- Carries a six-axis arm on a bench and houses its controller; 400 a year, IP54.
- Datum: centre of the underside, z up, x toward the connectors.
- Bench: four M6 bolts on Ø93 at 60, 140, 220 and 300°.
- First joint's drive: Ø70, from z 145 down to its circuit board at 54.7. On its top face, on Ø62: a Ø2 dowel at 180° and eleven M3 threads, 30° apart. Its Ø48 output rises to z 153.
- Turning shoulder: bore Ø75.8 from z 107.7 to a roof at 151.5; its seal rubs at z 107, within Ø81.
- Connector panel: 61 x 71.5, back at x 42.8, M2.5 screws at y ±27, z 9 and 67; fittings reach in to x 27.
- Bottom plate: Ø81, z 1.2 to 4.2, five M2.5 screws in Ø9 ears on Ø83 at 42, 114, 180, 246 and 318°. On it lies a gasket, Ø71 to 77, squeezed from 1 to 0.8.
- Load: 120 N m tilting, 107 N m twisting.

A round column, a spreading foot and a flat connector boss round one deep room: at 400 a year I cast that in A356 by investment casting, and machine the foot, the top, the panel face and the drive's seat, whose bore has only 0.04 of play.

The drive comes in from below, so the room is never narrower than its Ø70 until the seat. It stops under a flange 5.8 mm thick. The M3 heads are sunk 3 mm, flush with the top, so they clear the shoulder's roof by 0.7. Tilting puts 4 x 120 / (11 x 0.062) = 704 N on the worst screw, and at 3 kN each friction holds 153 N m against 107.

The column is Ø81 with a 4.5 mm wall. Above the seam at z 107 it steps in to Ø75, which fits inside the shoulder and leaves a flat for the seal. The wall there is down to 2.2 mm, but the tilt gives only 13 MPa.

The bench bolts stand in pockets open to the outside, on floors 7 mm thick.

The part in FreeCAD (millimetres):

```python
"""Base."""

import math
import FreeCAD as App
import Part
from FreeCAD import Vector

X = Vector(1, 0, 0)
Z = Vector(0, 0, 1)
XY = App.Placement()
XZ = App.Placement(Vector(), App.Rotation(X, 90))
YZ = App.Placement(Vector(), App.Rotation(Vector(1, 1, 1), 120))


def sin(degrees):
    return math.sin(math.radians(degrees))


def cos(degrees):
    return math.cos(math.radians(degrees))


J1_FACE = 153
JOINT_GAP = 0.7
SLIP = 0.04
PITCH = {2: 0.4, 2.5: 0.45, 3: 0.5, 4: 0.7, 5: 0.8}  # ISO 261
CLEARANCE = {2: 2.4, 2.5: 2.9, 3: 3.4, 4: 4.5, 5: 5.5, 6: 6.6}  # ISO 273
COUNTERBORE = {2: 4.2, 2.5: 5, 3: 6}
CLOCK_PIN = 2
CLOCK_PLAY = 0.2  # round the drive's dowel in the flange: the seat alone centres the module, and the screws' friction carries the torque
GASKET_GAP = 0.8


class LARGE:
    """One size of joint. z runs from the output face back toward the drive board."""
    d = 70
    flange_d = 48  # output flange, and the journal that the lip seal runs on
    nose = 8  # its thickness
    recess = 1.5  # how deep it stands in the next link
    roller_w = 12  # crossed roller bearing
    ring = (3, 45, 62, 12)  # screws through the reducer: thread, length, circle, count
    seat_end = 30  # how far that link guides the module
    cup = 28.8  # length of the flexspline
    motor_l = 37  # to the rear face of the rear plate
    drive_l = 12.5  # from that face to the top of the drive board

    face = recess + JOINT_GAP  # face of the link that holds the module
    length = nose + roller_w + cup + motor_l + drive_l


FOOT_D, FOOT_H, FOOT_CONE, FOOT_EDGE, FOOT_BLEND = 107, 12, 22, 3, 8
COLUMN_D, SEAM = 81, 107
BOLT, BOLT_CIRCLE, BOLT_ANGLES, BOLT_POCKET, BOLT_FLOOR = 6, 93, (60, 140, 220, 300), 11, 7
BOSS_FACE, BOSS_W, BOSS_H, BOSS_R = 42, 62, 73.5, 3
WINDOW_W = 48
WINDOW_LOW = 13
WINDOW_HIGH = 70
PANEL_SCREW, PANEL_SCREW_Y, PANEL_SCREW_Z = 2.5, 27, (9, 67)
BASE_SPIGOT_D = 75
BASE_SPIGOT_TOP = J1_FACE - LARGE.face
BASE_ROOM = 72
BASE_MOUTH = 71
BOTTOM_D, BOTTOM_PLAY, BOTTOM_T, BOTTOM_AT, BOTTOM_SCREW, BOTTOM_CIRCLE, BOTTOM_EAR = 81, 0.4, 3, 1.2, 2.5, 83, 9
BOTTOM_ANGLES = (42, 114, 180, 246, 318)  # clear of the bench bolts and the panel
BOTTOM_GASKET_D = 77
BOTTOM_SEAT = BOTTOM_AT + BOTTOM_T + GASKET_GAP
J1_CASE = App.Placement(Z * J1_FACE, App.Rotation(Vector(0, 1, 0), 180))


def on_circle(d, angles):
    return [(d / 2 * cos(a), d / 2 * sin(a)) for a in angles]


def spaced(count, first=0):
    return [first + 360 * k / count for k in range(count)]


def pattern(screws):
    """The places of a ring of screws."""
    _, _, circle, count = screws
    return on_circle(circle, spaced(count))


def profile(corners, frame=XY):
    """A face with (x, y) corners in the frame; a third size rounds that corner."""
    bends = []
    for before, (x, y, *radius), after in zip(corners[-1:] + corners[:-1], corners, corners[1:] + corners[:1]):
        p = Vector(x, y, 0)
        if not radius:
            bends.append([frame.multVec(p)])
            continue
        r = radius[0]
        u = (Vector(before[0], before[1], 0) - p).normalize()
        v = (Vector(after[0], after[1], 0) - p).normalize()
        half = u.getAngle(v) / 2
        middle = (u + v).normalize() * (r / math.sin(half) - r)
        reach = r / math.tan(half)
        bends.append([frame.multVec(q) for q in (p + u * reach, p + middle, p + v * reach)])
    edges = []
    for bend, following in zip(bends, bends[1:] + bends[:1]):
        if len(bend) == 3:
            edges.append(Part.Arc(*bend).toShape())
        if (following[0] - bend[-1]).Length > 1e-6:
            edges.append(Part.makeLine(bend[-1], following[0]))
    return Part.Face(Part.Wire(edges))


def turn(outline, frame=XY):
    """A round body about the frame's z, from (diameter, z) corners."""
    half = profile([(d / 2, z) for d, z in outline], XZ)
    return half.revolve(Vector(), Z, 360).transformed(frame.toMatrix())


def drill(shape, places, d, z0, z1, frame=XY):
    rods = [Part.makeCylinder(d / 2, abs(z1 - z0), Vector(x, y, min(z0, z1))).transformed(frame.toMatrix())
            for x, y in places]
    return shape.cut(rods)


def tap_blind(shape, places, thread, z, depth, frame=XY):
    """A thread of that depth (signed) from z, in a hole three pitches deeper."""
    shape = drill(shape, places, thread, z, z + depth, frame)
    return drill(shape, places, thread - PITCH[thread], z, z + depth + math.copysign(3 * PITCH[thread], depth), frame)


AXIS = [(0, 0)]


def pitch_bore(m):
    """Room for the drive, which comes in from below and stops under a flange; z runs down from its output face."""
    seat, way, hole = m.d + SLIP, m.d + 0.6, m.flange_d + 2
    return [(0, -3), (hole, -3), (hole, m.nose), (seat, m.nose), (seat, m.seat_end),
            (way, m.seat_end + 1.1), (way, m.length + 10), (0, m.length + 10)]


def flange_holes(shape, m, case):
    """For the screws and the dowel that hold a module's output bearing against a flange."""
    shape = drill(shape, mount_places(m), CLEARANCE[m.ring[0]], 0, m.nose + 0.5, case)
    shape = drill(shape, mount_places(m), COUNTERBORE[m.ring[0]], 0, mount_seat(m), case)
    return drill(shape, clock_place(m), CLOCK_PIN + CLOCK_PLAY, 0, m.nose + 0.5, case)


def clock_place(m):
    """A dowel stands in the first place of the output bearing's ring of screws."""
    return pattern(m.ring)[:1]


def mount_places(m):
    return pattern(m.ring)[1:]


def mount_seat(m):
    return m.face + m.ring[0]


def base_body():
    # column and panel boss, blended where they meet
    column = Part.makeCylinder(COLUMN_D / 2, SEAM).rotated(Vector(), Z, 180)
    boss = profile([(-BOSS_W / 2, 0), (BOSS_W / 2, 0), (BOSS_W / 2, BOSS_H, BOSS_R), (-BOSS_W / 2, BOSS_H, BOSS_R)], YZ)
    body = column.fuse(boss.extrude(X * FOOT_D)).removeSplitter()
    joint = [e for e in body.Edges
             if e.CenterOfMass.x > 0 and FOOT_H < e.CenterOfMass.z < BOSS_H + 1
             and all(abs(math.hypot(v.X, v.Y) - COLUMN_D / 2) < 0.01 for v in e.Vertexes)]
    body = body.makeFillet(BOSS_R, joint)

    # the foot ends where its blend runs into the column
    slope = math.atan2((FOOT_D - COLUMN_D) / 2, FOOT_CONE - FOOT_H)
    foot_top = FOOT_CONE + FOOT_BLEND * math.tan(slope / 2)
    foot = profile([(0, 0), (FOOT_D / 2, 0), (FOOT_D / 2, FOOT_H, FOOT_EDGE), (COLUMN_D / 2, FOOT_CONE, FOOT_BLEND),
                    (COLUMN_D / 2, foot_top), (0, foot_top)], XZ).revolve(Vector(), Z, 360)
    spigot = Part.makeCylinder(BASE_SPIGOT_D / 2, BASE_SPIGOT_TOP - SEAM, Vector(0, 0, SEAM))
    body = body.fuse([foot, spigot]).removeSplitter()
    body = body.cut(Part.makeBox(2 * FOOT_D, 2 * FOOT_D, 2 * SEAM, Vector(BOSS_FACE, -FOOT_D, -1)))

    # pockets for the bench bolts, open to the outside
    r, near = BOLT_POCKET / 2, BOLT_CIRCLE / 2
    far = near + 2 * BOLT_POCKET
    end = Part.Arc(Vector(near, r, BOLT_FLOOR), Vector(near - r, 0, BOLT_FLOOR), Vector(near, -r, BOLT_FLOOR)).toShape()
    sides = Part.makePolygon([Vector(near, -r, BOLT_FLOOR), Vector(far, -r, BOLT_FLOOR),
                              Vector(far, r, BOLT_FLOOR), Vector(near, r, BOLT_FLOOR)])
    pocket = Part.Face(Part.Wire([end] + sides.Edges)).extrude(Z * FOOT_CONE)
    return body.cut([pocket.rotated(Vector(), Z, a) for a in BOLT_ANGLES])


def base_room():
    """The bodies to take out of the base: its room, the drive's bore and the window."""
    step = SEAM - 5
    room = turn([(0, -3), (BASE_MOUTH, -3), (BASE_MOUTH, FOOT_H), (BASE_ROOM, FOOT_H + 5), (BASE_ROOM, step - 5), (LARGE.d, step), (0, step)])
    bore = turn(pitch_bore(LARGE), J1_CASE)
    window = profile([(-WINDOW_W / 2, WINDOW_LOW, BOSS_R), (WINDOW_W / 2, WINDOW_LOW, BOSS_R),
                      (WINDOW_W / 2, WINDOW_HIGH, BOSS_R), (-WINDOW_W / 2, WINDOW_HIGH, BOSS_R)], YZ)
    return [room, bore, window.extrude(X * (BOSS_FACE + 3))]


PANEL_SCREWS = [(side * PANEL_SCREW_Y, z) for side in (-1, 1) for z in PANEL_SCREW_Z]
BOTTOM_SCREWS = on_circle(BOTTOM_CIRCLE, BOTTOM_ANGLES)
BOSS_THREAD = 6


def bottom_outline(play=0):
    """Round, with an ear for each screw."""
    disc, ear, blend, circle = (BOTTOM_D + play) / 2, (BOTTOM_EAR + play) / 2, 2 - play / 2, BOTTOM_CIRCLE / 2
    # angle from an ear to the centres of its blends
    aside = math.degrees(math.acos(((disc + blend) ** 2 + circle ** 2 - (ear + blend) ** 2) / (2 * (disc + blend) * circle)))

    def polar(r, a):
        return Vector(r * cos(a), r * sin(a), 0)

    def blend_points(a, side):
        """On the disc, half way, and on the ear."""
        screw, centre = polar(circle, a), polar(disc + blend, a + side * aside)
        on_disc = polar(disc, a + side * aside)
        on_ear = screw + (centre - screw).normalize() * ear
        middle = centre + ((on_disc - centre) + (on_ear - centre)).normalize() * blend
        return on_disc, middle, on_ear

    edges = []
    for a, following in zip(BOTTOM_ANGLES, BOTTOM_ANGLES[1:] + (BOTTOM_ANGLES[0] + 360,)):
        start, start_middle, ear_start = blend_points(a, -1)
        end, end_middle, ear_end = blend_points(a, 1)
        edges += [Part.Arc(start, start_middle, ear_start).toShape(),
                  Part.Arc(ear_start, polar(circle + ear, a), ear_end).toShape(),
                  Part.Arc(ear_end, end_middle, end).toShape(),
                  Part.Arc(end, polar(disc, (a + following) / 2), blend_points(following, -1)[0]).toShape()]
    return Part.Face(Part.Wire(edges))


base = base_body()
for hollow in base_room():
    base = base.cut(hollow)
base = base.cut(bottom_outline(BOTTOM_PLAY).extrude(Z * (BOTTOM_AT + BOTTOM_T)))
base = drill(base, AXIS, BOTTOM_GASKET_D + BOTTOM_PLAY, 0, BOTTOM_SEAT)
base = drill(base, on_circle(BOLT_CIRCLE, BOLT_ANGLES), CLEARANCE[BOLT], 0, BOLT_FLOOR + 1)
base = tap_blind(base, BOTTOM_SCREWS, BOTTOM_SCREW, BOTTOM_AT + BOTTOM_T, BOSS_THREAD)
base = tap_blind(base, PANEL_SCREWS, PANEL_SCREW, BOSS_FACE, -BOSS_THREAD, YZ)
base = flange_holes(base, LARGE, J1_CASE)

result = base.removeSplitter()
Part.show(result)
```
